Please design the lit strip that joins a flower sign and a wheel sign on a kiosk door, following both outlines closely.

Work from a datum on the door's outer face, x right and y up. The 1.5 mm steel door has an 8 mm lead hole at (0, 0) and 3.4 mm holes at (±150, 0). The flower is centred at (-250, -9): a disc of radius 43 with five petals of radius 29, whose centres lie on a 43 mm radius, the first pointing along +x. The wheel is 120 mm across, centred at (242, -5), and 20 mm thick; the strip should lie lower than it. Another sign begins at y = 97.

The light is an LED bar of 200 × 12 × 4 mm, centred on the datum. Nothing may show on the front but the glow. Indoors, wiped daily, 300 a year.

The strip is translucent acrylic, 12 mm thick and 96 mm high. That lies 8 mm below the wheel's face, yet leaves room for hidden threads: the M3 tap drill goes 8.8 mm deep and stops 3.2 mm short of the front.

Both ends are cut from the neighbours' shapes. The left end follows the flower with its radii grown by 2 mm, and the right end follows a 122 mm circle, 1 mm clear of the wheel. The router cuts this outline, then works the back.

There it mills one round-ended pocket, 216 × 16 mm and 6 mm deep, which takes the LED bar with 2 mm to spare above and below. The other 6 mm of acrylic spreads the light. Two blind M3 threads at x = ±150 take screws from inside the door.

The part in CadQuery (millimetres):

```python
"""Banner."""

import math
import cadquery as cq

LAMP_BAR = (200, 12, 4)
POCKET_DEPTH = 6
BIG_FLOWER_AT = (-205, 411)
WHEEL_AT = (287, 415)
BANNER_AT = (45, 420)
BANNER_THICK = 12
BANNER_SCREWS = [(-150, 0), (150, 0)]
BANNER_BARS = [(0, 0)]
PITCH = {3: 0.5, 4: 0.7, 5: 0.8, 6: 1, 8: 1.25}


def polar(radius, angles):
    return [(radius * math.cos(math.radians(a)), radius * math.sin(math.radians(a))) for a in angles]


size, depth, grow = 3, 7.3, 2
flower = (BIG_FLOWER_AT[0] - BANNER_AT[0], BIG_FLOWER_AT[1] - BANNER_AT[1])
wheel = (WHEEL_AT[0] - BANNER_AT[0], WHEEL_AT[1] - BANNER_AT[1])
petals = [(flower[0] + x, flower[1] + y) for x, y in polar(43, range(0, 360, 72))]

strip = (
    cq.Sketch()
    .rect(440, 96)
    .push([flower])
    .circle(43 + grow, mode="s")
    .reset()
    .push(petals)
    .circle(29 + grow, mode="s")
    .reset()
    .push([wheel])
    .circle(122 / 2, mode="s")
    .reset()
)

# A routed sign with lamp pockets and threads in its back, which lies on z = 0.
result = (
    cq.Workplane("XY")
    .placeSketch(strip)
    .extrude(BANNER_THICK)
    .pushPoints(BANNER_BARS)
    .slot2D(LAMP_BAR[0] + LAMP_BAR[1] + 4, LAMP_BAR[1] + 4)
    .cutBlind(POCKET_DEPTH)
    # Blind metric threads, with the tap drill three pitches deeper.
    .pushPoints(BANNER_SCREWS)
    .circle(size / 2)
    .cutBlind(depth)
    .pushPoints(BANNER_SCREWS)
    .circle((size - PITCH[size]) / 2)
    .cutBlind(depth + 3 * PITCH[size])
)
```
